The elbow of a lamp arm has a lower body, fixed to the inner arm, and a brass upper body that turns on it. Design the lower one. The datum is the elbow's upright axis and the face on which the upper body turns.

- Upper body: 17 mm across, with a 2.8 mm web and a reamed 9.5 mm hole.
- On the web lies a spring stack, 9.6 mm inside and 2.5 mm high when loaded to 110 N. A flanged nipple holds it down and must stop hard at that height. Its 5/16-40 thread reaches 6 mm below the flange.
- Inner arm: 10 mm tube, 27-per-inch thread, centred 9.5 mm below the face.
- A 2 × 8 mm stop pin stands out 1.8 mm, 6.6 mm from the axis, opposite the tube. It takes 777 N sideways.
- A 1/2-40 plug with a 4 mm shank closes a wiring hole 19 mm below the face.
- A 4.8 mm wire sleeve passes from tube to nipple.
- 20,000 a year.

The nipple needs a hard stop, so this body grows a stem and the nipple seats on its end. Web and spring stack add up to 5.3 mm, and that is the stem's length. The lathe then sets the spring's load, and the assembler adjusts nothing.

The stem is 9.45 mm across, a sliding fit in the reamed 9.5 mm hole. Its 7.3 mm bore passes the wires and is also the tapping size for 5/16-40. About 0.75 mm of wall remains outside the thread, which runs 7 mm deep so the nipple cannot bottom.

Free-cutting steel suits a thin threaded stem and runs well on greased brass. Stem and bearing face are turned in one chucking from 17 mm bar, so they are square to each other.

A 12.1 mm bore, 6 mm deep, takes the plug from below. The tube's side hole and the 2.05 mm pin hole, 6.2 mm deep, are drilled in one jig.

The model, in FreeCAD:

```python
"""Lower elbow. The origin is on the upright axis at the tube's centre line, 9.5 mm below the face on which the upper body turns."""

import math
import FreeCAD as App
import Part
from FreeCAD import Vector

IPS = (10, 0.941)  # 1/8-27 IPS (NPSM) straight lamp pipe thread, major 9.91 to 10.08: the inner arm's tube
PLUG_THREAD = (12.7, 0.635)  # 1/2-40
PIVOT_THREAD = (7.94, 0.635)  # 5/16-40
BODY_D, BODY_H, EDGE = 17, 19, 0.4
HALF = BODY_H / 2
IPS_DRILL, DRILL_POINT, TAP_ROOM = 9.1, 118, 1.5
TAP_BLIND = 2.5
PLUG_BORE, PLUG_BORE_L, PLUG_TAP_L, PLUG_MOUTH = 12.1, 6, 5, 14.4
WIRE_BORE = 7.3
SEAT_D = 9.5
SPIGOT_D = SEAT_D - 0.05
LEAD = 0.3
PIN_L = 8
PIN_R = 6.6
PIN_HOLE = 2.05
PIN_OUT = 1.8
WEB = 2.8
SHIM_T = 0.1
SPRING_H = 2.3
STEM_L, STEM_TAP_L = WEB + SPRING_H + 2 * SHIM_T, 7  # the pivot nipple seats on the stem, whose length sets the spring

X = Vector(1, 0, 0)
Z = Vector(0, 0, 1)


def tan(degrees):
    return math.tan(math.radians(degrees))


def knuckle(tap_end, height=BODY_H):
    """A length of bar about z, with the tapped side hole for the tube on +x."""
    drill_end = tap_end - TAP_ROOM
    point_l = IPS_DRILL / 2 / tan(DRILL_POINT / 2)
    tap = Part.makeCylinder(IPS[0] / 2, BODY_D - tap_end, Vector(tap_end, 0, 0), X)
    drill = Part.makeCylinder(IPS_DRILL / 2, BODY_D - drill_end, Vector(drill_end, 0, 0), X)
    point = Part.makeCone(0, IPS_DRILL / 2, point_l, Vector(drill_end - point_l, 0, 0), X)
    side_hole = tap.multiFuse([drill, point]).removeSplitter()

    bar = Part.makeCylinder(BODY_D / 2, height, Vector(0, 0, -height / 2))
    rims = [e for e in bar.Edges if isinstance(e.Curve, Part.Circle)]
    return bar.makeChamfer(EDGE, rims).cut(side_hole)


def plug_seat(depth=PLUG_BORE_L):
    """The tapped wiring hole in a knuckle's lower end."""
    base = Vector(0, 0, -HALF)
    mouth = Part.makeCone(PLUG_MOUTH / 2, PLUG_THREAD[0] / 2, (PLUG_MOUTH - PLUG_THREAD[0]) / 2, base)
    tap = Part.makeCylinder(PLUG_THREAD[0] / 2, PLUG_TAP_L, base)
    bore = Part.makeCylinder(PLUG_BORE / 2, depth, base)
    return mouth.multiFuse([tap, bore]).removeSplitter()


stem = Part.makeCylinder(SPIGOT_D / 2, STEM_L, Vector(0, 0, HALF))
stem_rim = [
    e for e in stem.Edges
    if isinstance(e.Curve, Part.Circle) and e.Curve.Center.z > HALF + STEM_L / 2
]
stem = stem.makeChamfer(LEAD / 2, stem_rim)

wire_bore = Part.makeCylinder(WIRE_BORE / 2, BODY_H + STEM_L, Vector(0, 0, -HALF))
pivot_tap = Part.makeCylinder(PIVOT_THREAD[0] / 2, STEM_TAP_L, Vector(0, 0, HALF + STEM_L), -Z)

pin_hole = Part.makeCylinder(PIN_HOLE / 2, PIN_L - PIN_OUT, Vector(-PIN_R, 0, HALF), -Z)

result = (
    knuckle(TAP_BLIND)
    .cut(plug_seat())
    .fuse(stem)
    .cut(wire_bore)
    .cut(pivot_tap)
    .cut(pin_hole)
    .removeSplitter()
)
Part.show(result)
```
